- Carries the drive that turns the tool of a palletizing arm; hangs from the wrist housing.
- Datum: tool axis at the reducer's mounting face, which looks down; x rearward, y to the far side, z up.
- Reducer: spigot 175, flange 205, twelve M8 on 190.
- Gear wheel 170 across at z = 42 to 54; above it a 95 × 10 bearing from z = 57 and an 85 × 10 shaft seal up to z = 78. A 65 mm cable tube passes through.
- Motor: centre at x = 39, y = −96, face at z = 109; spigot 80, four M10 on 135.
- Wrist housing: level face at z = 45, centred on x = 212, y = −135. Four tapped M12 at 70 × 104, two 10 mm dowels at ±35 in x.
- Also holds a supply bracket (two M8), a cable clamp (two M6), an oil plug (M18x1.5) and a gauge cartridge (M12x1).
- Tool flange: 160 across, turns at z = −65 to −38. The cartridge's collar stands 56 mm from its rim, on the far side at z = −45, and the feeler drops into a notch there.
- Holds 1.2 l of oil, with air above.
- Payload 1.77 kN on the axis; drive peak 1.5 kN m.
- Yearly need: 1,000.

Reducer, bearing and seal share the tool axis, so their seats are all cut from below in one set-up. The body is a cored A356 casting: light, and able to form the round gear room, the motor's deck and the arm to the wrist in one piece.

The pot is 218 mm across, round a gear room of 179. Above the wheel, the room rises round the bearing's hub to a 15 mm roof and widens under the motor, which leaves air over the oil.

A tongue reaches back to the wrist housing. It thins toward the rear, and counterbores leave 14 mm under the four M12, whose heads stand on washers to spread their pressure on the aluminium. The dowel holes are 9.97 mm, so the pins stay in this piece when the joint is opened.

Cast pads carry the supply bracket and the cable clamp, and a post on the far side holds the gauge cartridge.

The part in build123d (millimetres):

```python
"""Wrist gear housing. The origin lies 300 mm behind the tool axis and 185 mm above the reducer's mounting face."""

import math
from collections import namedtuple
from functools import cache
from build123d import *

WRIST_OUT, WRIST_DROP = 300, 250
DRAFT = 2


def polar(radius, angle, centre=(0, 0)):
    return (centre[0] + radius * math.cos(math.radians(angle)), centre[1] + radius * math.sin(math.radians(angle)))


def ring_of(diameter, count, first=0):
    return tuple(polar(diameter / 2, first + 360 * k / count) for k in range(count))


def corners(x, y, centre=(0, 0)):
    return tuple((centre[0] + i * x / 2, centre[1] + j * y / 2) for i, j in ((1, 1), (-1, 1), (-1, -1), (1, -1)))


def frame(origin, z, x=(1, 0, 0)):
    return Plane(origin, x_dir=x, z_dir=z).location


def up(z):
    return Pos(0, 0, z)


def down(z):
    return Pos(0, 0, z) * Rot(180, 0, 0)


def spun(angle):
    return Rot(0, 0, angle)


def radial(radius, angle, z):
    """On a drum about Z, facing outward, with X upward."""
    return frame((*polar(radius, angle), z), (*polar(1, angle), 0), (0, 0, 1))


NEAR, FAR = (0, -1, 0), (0, 1, 0)
A5_PLANE = frame((0, 0, 0), FAR, (-1, 0, 0))  # X points forward


def turned(*profile):
    """A solid of revolution about Z through (radius, z) or (radius, z, corner radius)."""
    with BuildPart(mode=Mode.PRIVATE) as part:
        revolve(Plane.XZ * outline(*profile), Axis.Z)
    return part.part


def outline(*points):
    """A face through (x, y) or (x, y, corner radius)."""
    with BuildSketch(mode=Mode.PRIVATE) as sketch:
        flat = [p[:2] for p in points]
        area = sum(a[0] * b[1] - b[0] * a[1] for a, b in zip(flat, flat[1:] + flat[:1]))
        Polygon(*(flat if area > 0 else flat[::-1]), align=None)
        for x, y, *radius in points:
            if radius:
                fillet(sketch.vertices().sort_by_distance((x, y, 0))[0], radius[0])
    return sketch.sketch


def block(points, z0, z1, edge=0, taper=DRAFT):
    """An outline drawn from z0 to z1 with draft, its far edges rounded."""
    with BuildPart(mode=Mode.PRIVATE) as part:
        extrude(up(z0) * outline(*points), abs(z1 - z0), taper=taper)
        if edge:
            fillet(part.faces().sort_by(Axis.Z)[-1].edges(), edge)
        if z1 < z0:
            mirror(about=Plane.XY.offset(z0), mode=Mode.REPLACE)
    return part.part


def rounded_box(x, y, radius, centre=(0, 0)):
    return tuple((*p, radius) for p in corners(x, y, centre))


STOCK = 4  # left on a cast face that is machined
LEAD = 1  # chamfer at the mouth of a seat
REAM_OFF = 0.03  # a dowel's hole is reamed so much under size where it grips, and over where it slips
PITCH = {3: 0.5, 4: 0.7, 5: 0.8, 6: 1, 8: 1.25, 10: 1.5, 12: 1.75, 16: 2, 24: 3}
CLEARANCE = {3: 3.4, 5: 5.5, 6: 6.6, 8: 9, 10: 11, 12: 13.5, 16: 17.5, 24: 26}
WASHER = {10: (10.5, 20, 2), 12: (13, 24, 2.5), 24: (25, 44, 4)}  # ISO 7089, 300 HV
DRILL_POINT = 0.3  # of the diameter, at 118 degrees
Seat = namedtuple("Seat", "name at d floor top inner fit", defaults=(0, False))
Pad = namedtuple("Pad", "name at length width top radius", defaults=(STOCK, 12))
Notch = namedtuple("Notch", "name at length depth", defaults=(2,))  # a right-angled V along X
Mouth = namedtuple("Mouth", "name at d top", defaults=(0,))  # the lead-in of a seat that was cut from its other end
Holes = namedtuple("Holes", "name at points d depth kind size pitch thread", defaults=("drill", 0, 0, 0))


def tapped(name, at, points, size, thread, depth=None, pitch=None):
    pitch = pitch or PITCH[size]
    return Holes(name, at, points, size - pitch, depth or thread + 3 * pitch, "tap", size, pitch, thread)


def spotted(name, at, points, d, height):
    """Spot faces or counterbores whose floors lie in the frame."""
    return Holes(name, at * up(height), points, d, height, "spot")


def cutters(feature):
    """What a feature takes away."""
    f = feature
    if isinstance(f, Pad):
        return [f.at * block(rounded_box(f.length, f.width, f.radius), 0, f.top + 1, taper=0)]
    if isinstance(f, Notch):
        return [f.at * Plane.YZ.location * block(((0, -f.depth), (f.depth + 1, 1), (-f.depth - 1, 1)), -f.length / 2, f.length / 2, taper=0)]
    r = f.d / 2
    if isinstance(f, Mouth):
        return [f.at * turned((0, -2 * LEAD), (r - LEAD, -2 * LEAD), (r + LEAD, 0), (0, 0))]
    if isinstance(f, Seat):
        rim = ((r, f.top - LEAD), (r + LEAD + 0.5, f.top + 0.5)) if f.fit else ((r, f.top + 0.5),)
        return [f.at * turned((f.inner / 2, f.floor), (r, f.floor), *rim, (f.inner / 2, f.top + 0.5))]
    tip = 0 if f.kind in ("spot", "bore") else DRILL_POINT * f.d
    mouth = ((r, -f.thread), (f.size / 2, -f.thread), (f.size / 2, 0)) if f.kind == "tap" else ((r, 0),)
    hole = turned((0, -f.depth - tip), (r, -f.depth), *mouth, (0, 0))
    return [f.at * Pos(*point) * hole for point in f.points]


def machine(*features):
    for feature in features:
        add(cutters(feature), mode=Mode.SUBTRACT)


def tube(bore, outside, z0, z1):
    return turned((bore / 2, z0), (outside / 2, z0), (outside / 2, z1), (bore / 2, z1))


Motor = namedtuple("Motor", "name square corner length flange pcd screw spigot spigot_length cord shaft seal spline "
                            "centre_screw wall sockets_at plug torque peak grams")
Plug = namedtuple("Plug", "name d length socket amps section")  # the last two: what its power contacts take
M23, M17 = Plug("M23", 27, 64, 30, 30, 6), Plug("M17", 21, 52, 24, 14, 1)
MAIN_MOTOR = Motor("AC servo motor 186 mm, 400 V, 27 N m and 22 A at standstill, 4500 rpm, 24 V brake, resolver, oil-tight drive end",
                   186, 121, 305, 10, 215, 12, 130, 10, 3, 35, (47, 7), (23, 28, 28), 8, 38, (222, 254), M23, 27, 70, 28000)
WRIST_MOTOR = Motor("AC servo motor 126 mm, 400 V, 9 N m and 7.8 A at standstill, 4800 rpm, 24 V brake, resolver, oil-tight drive end",
                    126, 79, 215, 12, 135, 10, 80, 8, 2, 25, (35, 7), (16, 20, 20), 5, 34, (150, 176), M17, 9, 23, 9800)


def motor_bolts(motor):
    return ring_of(motor.pcd, 4, 45)


Reducer = namedtuple("Reducer", "name d length flange case_screws carrier carrier_screws bore gears pins grams torque")
A1_GEAR = Reducer("hollow cycloidal reducer 448, 39 to 1, 6 kN m", 376, 125, (448, 23, 45), (424, 18, 12),
                  320, (280, 18, 16, 14), 80, (2, 66, 45, 16), (56, 168, 4.5, 2), (23000, 50000, 8400, 1600, 2700), 6000)
A6_GEAR = Reducer("hollow cycloidal reducer 205, 20 to 1, 0.6 kN m", 175, 56, (205, 29, 43), (190, 12, 8),
                  148, (125, 9, 8, 30), 65, (1.25, 64, 29, 10), (42, 78, 2.5, 1.2), (2300, 3700, 720, 160, 150), 600)
DOWEL = 10


def case_bolts(gear):
    pcd, count, _ = gear.case_screws
    return ring_of(pcd, count, 0 if gear is A1_GEAR else 180 / count)


Pinion = namedtuple("Pinion", "motor module teeth width nose hub screw")  # nose: from the motor's flange; hub: across, long
A1_PINION = Pinion(MAIN_MOTOR, 2, 24, 26, 104, (42, 40), 80)
A6_PINION = Pinion(WRIST_MOTOR, 1.25, 31, 14, 68, (30, 28), 50)
Stage = namedtuple("Stage", "pinion wheel bearing bore angle liner facing lower")
STAGES = {A1_GEAR: Stage(A1_PINION, (116, 167, 189), (100, 125, 13), 84, 0, 72, -90, "press"),
          A6_GEAR: Stage(A6_PINION, (134, 85, 97), (75, 95, 10), 67, -68, 60, 15, "glue")}
SEAL_ROOM, SEAL_WIDTH = 10, 10
END_FLOAT = 0.3  # over the upper bearing of a centre gear, and under the collar of a liner


def motor_height(gear, pinion):
    """From the output face to the motor's flange, so that the pinion lies level with what it drives."""
    z0, z1 = STAGES[gear].wheel[1:] if gear.bore else (gear.length + 2, gear.length + 2 + gear.gears[3])
    return (z0 + z1 - pinion.width) / 2 + pinion.nose


def motor_place(gear, pinion):
    if not gear.bore:
        return up(motor_height(gear, pinion))
    stage = STAGES[gear]
    return spun(stage.angle) * Pos(pinion.module * (stage.wheel[0] + pinion.teeth) / 2, 0, motor_height(gear, pinion)) * spun(stage.facing)


def upper_bearing(gear):
    return STAGES[gear].wheel[2] + 3


def seal_top(gear):
    return upper_bearing(gear) + STAGES[gear].bearing[2] + 1 + SEAL_WIDTH


MOTOR_SEAT = 17  # its length, where it lies on the reducer's axis


def seat_depth(gear):
    return 3 * gear.case_screws[2]


def chamber(gear, pinion, passage=20):
    """The cored room for a reducer, from its seat to the motor, or to the liner's seal and by a passage beyond."""
    r, face = gear.d / 2, gear.flange[2]
    seat = ((0, face - 2 * STOCK), (r - STOCK, face - 2 * STOCK), (r - STOCK, face + seat_depth(gear) - 7), (r + 2, face + seat_depth(gear)))
    if gear.bore:
        roof, hub = upper_bearing(gear) + 4, STAGES[gear].bearing[1] / 2 - STOCK
        return turned(*seat, (r + 2, roof, 6), (hub, roof), (hub, roof + 3), (gear.bore / 2 - 1, roof + 3),
                      (gear.bore / 2 - 1, seal_top(gear) + passage), (0, seal_top(gear) + passage))
    top, neck = motor_height(gear, pinion), pinion.motor.spigot / 2 - STOCK
    return turned(*seat, (r + 2, top - pinion.motor.wall, 6), (neck + 13, top - pinion.motor.wall, 4), (neck + 12, top - MOTOR_SEAT, 3),
                  (neck, top - MOTOR_SEAT), (neck, top + 2 * STOCK), (0, top + 2 * STOCK))


def case_screws(gear, at, thread=None):
    size = gear.case_screws[2]
    return tapped("reducer screws", at * down(gear.flange[2]), case_bolts(gear), size, thread or 1.75 * size + 5)


def case_seats(gear, at, across):
    face = at * down(gear.flange[2])
    seats = [Seat("reducer face", face, across, 0, STOCK, gear.d - 20), Seat("reducer seat", face, gear.d, -seat_depth(gear), 0, gear.d - 12, True)]
    if gear.bore:
        (_, outside, width), z = STAGES[gear].bearing, upper_bearing(gear)
        seats += [Seat("bearing seat", at * down(z), outside, -width - END_FLOAT, -4, gear.bore - 6, True),
                  Seat("seal seat", at * down(z + width + END_FLOAT), gear.bore + 2 * SEAL_ROOM, END_FLOAT - SEAL_WIDTH - 1, 0, gear.bore - 6, True),
                  Seat("liner passage", at * down(seal_top(gear)), gear.bore + 4, -16, 0, gear.bore - 6)]
    return seats


def motor_screws(motor, at):
    return tapped("motor screws", at, motor_bolts(motor), motor.screw, motor.screw + 14)


def motor_bore(motor, at):
    return Seat("motor seat", at, motor.spigot, -motor.spigot_length - 3, 0, motor.spigot - 12, True)


def oil_port(at, points, size, depth):
    return tapped("oil plugs", at, points, size, 15 if size == 18 else 10, depth, 1.5 if size == 18 else 1)


def plug_seat(port, height):
    return spotted("oil plug", port.at, port.points, 26, height)


CARTRIDGE, CARTRIDGE_THREAD, CARTRIDGE_REACH = 12, 14, 56  # its fine thread, how long that is, and the way from its collar to the land round the notch


def cartridge_hole(at, depth, thread=CARTRIDGE_THREAD + 3):
    """It goes right through."""
    return tapped("gauge cartridge", at, ((0, 0),), CARTRIDGE, thread, depth, 1)


def gate_flat(gate, width, floor, top):
    """Where a runner was cut off; the frame lies on the parting, with X along the runner."""
    return Pad("flat at the gate", gate * Pos(19, 0, floor), 40, width + 30, top - floor)


BRACKET_HOLES = ((-20, 0), (20, 0))
CLAMP_SCREWS = 52
CLAMP_HOLES = ((-CLAMP_SCREWS / 2, 0), (CLAMP_SCREWS / 2, 0))
SIDE = frame((0, 0, 0), NEAR)  # X and Y are the robot's x and z


def both_ways(points, parting, z0, z1, edge=3):
    """An outline drawn from the parting to either side."""
    return [block(points, parting, z0, edge), block(points, parting, z1, edge)]


WRIST_JOINT = -140
WRIST_FOOT = Pos(-88, -135, WRIST_JOINT) * down(0)
WRIST_SCREWS = tapped("gear housing screws", WRIST_FOOT, corners(70, 104), 12, 27)
WRIST_DOWELS = ((-35, 0), (35, 0))
TOOL_FLANGE, FLANGE_THICK = 160, 22
A6_AT = Pos(-WRIST_OUT, 0, FLANGE_THICK - WRIST_DROP)
A6_MOTOR = A6_AT * motor_place(A6_GEAR, A6_PINION)
POT, POT_PARTING, POT_TOP = 218, -150, -99
POT_ROOF, POT_HUB, OIL_RING, OIL_BAY = 15, 116, 172, 124  # the gear room rises round the bearing's hub, and widens under the motor
TONGUE = ((-290, 0, 20), (-262, -140, 40), (-150, -214, 40), (-28, -214, 20), (-28, -58, 20), (-116, -50, 14), (-116, 52, 16), (-250, 70, 20))
WRIST_CLAMP = Pos(-154, 30, -84)
TONGUE_GRIP = 14
A6_PLUG = oil_port(A6_AT * Pos(*polar(70, 110), POT_TOP - A6_AT.position.Z - 2), ((0, 0),), 18, 28)._replace(thread=POT_ROOF + 2)  # tapped right through the roof
POT_GATE = Pos(-WRIST_OUT - POT / 2, 0, POT_PARTING) * spun(180)
POT_CARTRIDGE = A6_AT * radial(TOOL_FLANGE / 2 + CARTRIDGE_REACH, 90, -2) * Rot(0, -DRAFT, 0)  # in a post beside the flange
POT_BELOW = [*case_seats(A6_GEAR, A6_AT, POT - 2), case_screws(A6_GEAR, A6_AT),
             spotted("screw heads", WRIST_FOOT * up(TONGUE_GRIP), WRIST_SCREWS.points, WASHER[12][1] + 2, 26)]
POT_ABOVE = [Seat("A6 motor face", A6_MOTOR, 2 * WRIST_MOTOR.corner + 12, 0, STOCK, WRIST_MOTOR.spigot - 12),
             motor_bore(WRIST_MOTOR, A6_MOTOR), motor_screws(WRIST_MOTOR, A6_MOTOR),
             Pad("tongue", Pos(-84, -139, WRIST_JOINT), 132, 174, STOCK, 10),
             Holes("screws", WRIST_FOOT * down(0), WRIST_SCREWS.points, CLEARANCE[12], TONGUE_GRIP + 1),
             Holes("dowels", WRIST_FOOT * down(0), WRIST_DOWELS, DOWEL - REAM_OFF, 40, "ream"),
             tapped("clamp screws", WRIST_CLAMP, CLAMP_HOLES, 6, 12), plug_seat(A6_PLUG, 4), A6_PLUG,
             Seat("cable way", A6_AT * up(seal_top(A6_GEAR) + 4), A6_GEAR.bore + 4, 0, 28, A6_GEAR.bore - 6), gate_flat(POT_GATE, 16, -1, 30)]
SUPPLY_PAD = (-345, 114)  # carries the supply bracket
SUPPLY_SCREWS = tapped("supply bracket", Pos(*SUPPLY_PAD, POT_PARTING) * A5_PLANE * Rot(-DRAFT, 0, 0) * Pos(0, 26), BRACKET_HOLES, 8, 16)
POT_DRILLED = [cartridge_hole(POT_CARTRIDGE, 30), SUPPLY_SCREWS]


@cache
def pot_outside():
    face = A6_AT.position.Z + A6_GEAR.flange[2] - STOCK
    _, out, level = POT_CARTRIDGE.position
    out += (POT_PARTING - level) * math.tan(math.radians(DRAFT))
    with BuildPart(mode=Mode.PRIVATE) as post:
        add(both_ways(rounded_box(40, 44, 6, (0, out - 22)), POT_PARTING, level - 13, POT_PARTING + 6, 2))
        add(turned((0, face + STOCK + 1), (POT / 2 + 1, face + STOCK + 1), (POT / 2 + 3, level - 14), (0, level - 14)), mode=Mode.SUBTRACT)
    with BuildPart() as pot:
        add(both_ways(TONGUE, POT_PARTING, -184, WRIST_JOINT + STOCK))
        add(SIDE * block(((-215, -186), (0, -152), (0, -200), (-215, -200)), -100, 240, taper=0), mode=Mode.SUBTRACT)  # it thins toward the rear
        add(Pos(-WRIST_OUT, 0) * turned((0, face), (POT / 2 - 2, face, 2), (POT / 2, POT_PARTING), (POT / 2 - 2, POT_TOP, 18), (0, POT_TOP)))
        deck = A6_MOTOR.position
        add(Pos(deck.X, deck.Y) * spun(120) * turned((0, -166), (80, -166, 10), (84, POT_PARTING), (81, deck.Z + STOCK, 3), (0, deck.Z + STOCK)))
        add(block(rounded_box(96, 40, 10, (WRIST_CLAMP.position.X - 12, WRIST_CLAMP.position.Y)), POT_PARTING + 4, WRIST_CLAMP.position.Z, 2))
        add(Pos(-WRIST_OUT, 0) * post.part)
        add([Pos(*SUPPLY_PAD) * s for s in both_ways(rounded_box(76, 60, 8, (0, -30)), POT_PARTING, POT_PARTING - 6, POT_TOP - 7, 2)])
    return pot.part


@cache
def pot_rooms():
    deck = A6_MOTOR.position
    floor, roof = deck.Z - 76, POT_TOP - POT_ROOF
    with BuildPart() as rooms:
        for centre, d in (((-WRIST_OUT, 0), OIL_RING), ((deck.X, deck.Y), OIL_BAY)):
            add(Pos(*centre) * turned((0, floor), (d / 2, floor, 6), (d / 2, roof, 6), (0, roof)))
        add(Pos(-WRIST_OUT, 0) * tube(0, POT_HUB, floor, roof), mode=Mode.SUBTRACT)
        add(A6_AT * chamber(A6_GEAR, A6_PINION, 44))
        add(A6_MOTOR * tube(0, WRIST_MOTOR.spigot - 2 * STOCK, roof - deck.Z, 12))
    return rooms.part


with BuildPart() as pot:
    add(pot_outside())
    add(pot_rooms(), mode=Mode.SUBTRACT)
    machine(*POT_BELOW, *POT_ABOVE, *POT_DRILLED)

result = pot.part
```
